Upper end of a pet robot's arm: one of two halves that straddle the shoulder and hang on a servo's two horns. Datum: the lift axis along x, x = 0 midway between the horns; the arm hangs toward −z.

- Horn: face at x 19, 20 across, four M2.5 threads on a circle of 14.
- Shoulder between the halves: 40 wide, rounded to 18.5 about the axis, with a hole of 21 round each horn. Toward the body, which lies at −y, it runs on with a flat underside at z −18.5. The arm lifts away from the body through 90°.
- Arm tube: begins at z −45, 53 × 42 there. A tongue 10 wide rises from it just outside x 23.5, with a 2.9 screw inward at z −35.
- A cap closes the outer side at x 27. It has a 2.8 pin at z 12.5 and two hooks that catch at x 17.4, y ±15.3, z −24.5.
- Torque up to 1 N·m, and tugs by pets.
- 6,000 a year.

A one-piece fork couldn't pass over two horns that point outward, so it parts at x = 0 and each half goes on from its side.

PC-ABS is tough enough for tugs. If one half took the whole 1 N·m, each of the four screws would carry 1,000/7/4 = 36 N, or about 4 MPa on the plastic round it. The cheek is 2.5 mm thick, and a boss of 20 mm makes it 4 mm at the horn.

The cheek's inner face lies at x 20.5, half a millimetre off the shoulder. Between the cheeks the wall toward the body stops at z −20, and the outer one rises to −12 to close the view. The first so clears the shoulder's flat underside by 1.5 mm, and the second clears its rounded end as the arm lifts.

Below, walls of 2.2 mm run from a square section into the tube's rounded one. A pocket takes the tube's tongue, with a screw boss behind it. The cap hides all the screws: the horn's in the outer hollow, and the tongue's in its pocket. The hollow has a hole for the cap's pin, and the wall below it two slots for the hooks.

The part in CadQuery (millimetres):

```python
"""Fork half."""

import math
import cadquery as cq

DRAFT = 0.6
PILOT = 2.3
BOSS = 6
SIDES = (-1, 1)
X = cq.Vector(1, 0, 0)
Y = cq.Vector(0, 1, 0)
SERVO = (24.7, 45.2, 29)
HORN = 4.5
HORN_HOLES = [(7, 0), (0, 7), (-7, 0), (0, -7)]
CHEEK_X, CHEEK_R, FORK_Z, FORK_Y = (20.5, 27, 31), 17.5, -45, 21
TONGUE_X, TONGUE_Z, CAP_PEG_Z = 23.5, -35, 12.5
HOOK_X, HOOK_Y, HOOK_Z = 17.4, 15.3, -24.5  # where a cheek cap's legs catch


def lean(length, draft=DRAFT):
    return length * math.tan(math.radians(draft))


def peg(at, way, d, length, draft=DRAFT):
    """A boss, or the core pin of a hole: d across where it starts, narrowing along its way."""
    if draft:
        return cq.Solid.makeCone(d / 2, d / 2 - lean(length, draft), length, cq.Vector(*at), way)
    return cq.Solid.makeCylinder(d / 2, length, cq.Vector(*at), way)


def oblong(wide, high, r=0):
    if not r:
        return cq.Sketch().rect(wide, high)
    if r < min(wide, high) / 2 - 1e-6:
        return cq.Sketch().rect(wide, high).vertices().fillet(r).reset()
    return cq.Sketch().slot(abs(high - wide), min(wide, high), 90 if high > wide else 0)


def pad(at, way, wide, high, length, r=0, draft=DRAFT):
    """A drafted pad, rib or pocket. Its way is along x, and wide runs along y."""
    less = lean(length, draft)
    start = oblong(wide, high, r)
    end = oblong(wide - 2 * less, high - 2 * less, r and r - less)
    return (
        cq.Workplane(cq.Plane(origin=at, xDir=Y, normal=way))
        .placeSketch(start, end.moved(cq.Location(cq.Vector(0, 0, length))))
        .loft(ruled=True)
    )


def prism(points, y, length):
    """A plane figure through (x, z) corners, extruded from y towards -y."""
    return cq.Workplane("XZ", origin=(0, y, 0)).polyline(points).close().extrude(length)


def fork_form(inset):
    """Half of the fork, from the parting at x = 0 outward: square at the knuckle, rounded where the tube joins it."""
    sections = [
        oblong(2 * (x - inset), 2 * (y - inset), r - inset).moved(cq.Location(cq.Vector(0, 0, z)))
        for z, x, y, r in ((FORK_Z - inset, 26.5, 21.2, 15), (-30, 27.5, 21.3, 9), (21, 27.5, 21.3, 9))
    ]
    return (
        cq.Workplane("YZ")
        .moveTo(CHEEK_R - inset, 0)
        .threePointArc((0, CHEEK_R - inset), (inset - CHEEK_R, 0))
        .lineTo(inset - FORK_Y, -20)
        .lineTo(inset - FORK_Y, FORK_Z - 3)
        .lineTo(FORK_Y - inset, FORK_Z - 3)
        .lineTo(FORK_Y - inset, -20)
        .close()
        .extrude(26.6 - inset, taper=DRAFT)
        .intersect(cq.Workplane("XY").placeSketch(*sections).loft(ruled=True))
    )


def fork_room(inset):
    """The fork's hollow, less the cheek and the seat of the tube's tongue."""
    back, more = CHEEK_X[0] + 2.2 - inset, 2 * inset
    return (
        fork_form(inset)
        .cut(pad((back, 0, 0), X, 60, 39.2 + more, 12, draft=-DRAFT))
        .cut(pad((back, 0, FORK_Z), X, 10 + more, 2 * (TONGUE_Z - FORK_Z + 4) + more, 9, draft=-DRAFT))
    )


def fork_gap(z, y, wide):
    """The room between the cheeks, above z."""
    return prism([(-1, z), (CHEEK_X[0], z + 0.2), (CHEEK_X[0], 30), (-1, 30)], y, wide)


def cheek_oval(x, inset, length, draft=DRAFT):
    r = CHEEK_R - 0.4 - inset
    return pad((x, 0, -12.7), X, 2 * r, 2 * r + 25.4, length, r, draft)


def make_fork_half():
    """The fork parts in the middle, so that each half goes onto one of the servo's horns."""
    inner, seam = CHEEK_X[:2]
    half = fork_form(0).union(cheek_oval(inner + 0.5, 0, seam - inner - 0.5))

    # the outer wall stands 8 higher than the inner one
    half = (
        half.cut(fork_room(2.2))
        .cut(fork_gap(-20, 15, 40))
        .cut(fork_gap(-12, 25, 11))
        .cut(prism([(-1, FORK_Z + 0.3), (26, FORK_Z), (26, -50), (-1, -50)], 25, 50))
        .cut(cheek_oval(inner + 2.5, 2.3, 9, -DRAFT).intersect(pad((inner, 0, 0), X, 50, 39, 12, draft=-DRAFT)))
        .cut(pad((TONGUE_X - 0.5, 0, FORK_Z), X, 10.4, 2 * (TONGUE_Z - FORK_Z + 4), 9, draft=-DRAFT))
    )

    half = (
        half.union(peg((inner, 0, 0), -X, 20, inner - SERVO[2] / 2 - HORN, 0))
        .union(peg((TONGUE_X, 0, TONGUE_Z), -X, BOSS + 0.2, 10))
        .union(peg((inner + 2, 0, CAP_PEG_Z), X, 5.6, seam - inner - 2.3))
        .cut(peg((15, 0, 0), X, 7, 9, 0))
        .cut(cq.Workplane("YZ", origin=(15, 0, 0)).pushPoints(HORN_HOLES).circle(2.9 / 2).extrude(9))
        .cut(peg((TONGUE_X, 0, TONGUE_Z), -X, PILOT + 0.1, 11))
    )

    # ribs for the cap's hooks
    for s in SIDES:
        rib = pad((25, s * (HOOK_Y + 2.2), HOOK_Z), -X, 4.4, 2, 24.8 - HOOK_X)
        half = half.union(rib.intersect(fork_form(1)))

    slots = (
        cq.Workplane("YZ", origin=(23.5, 0, HOOK_Z))
        .pushPoints([(s * (13.1 + HOOK_Y) / 2, 0) for s in SIDES])
        .rect(HOOK_Y - 13.1, 5)
        .extrude(seam + 1 - 23.5)
    )
    return half.cut(peg((seam, 0, CAP_PEG_Z), -X, 3, 3.5, 0)).cut(slots)


result = make_fork_half()
```
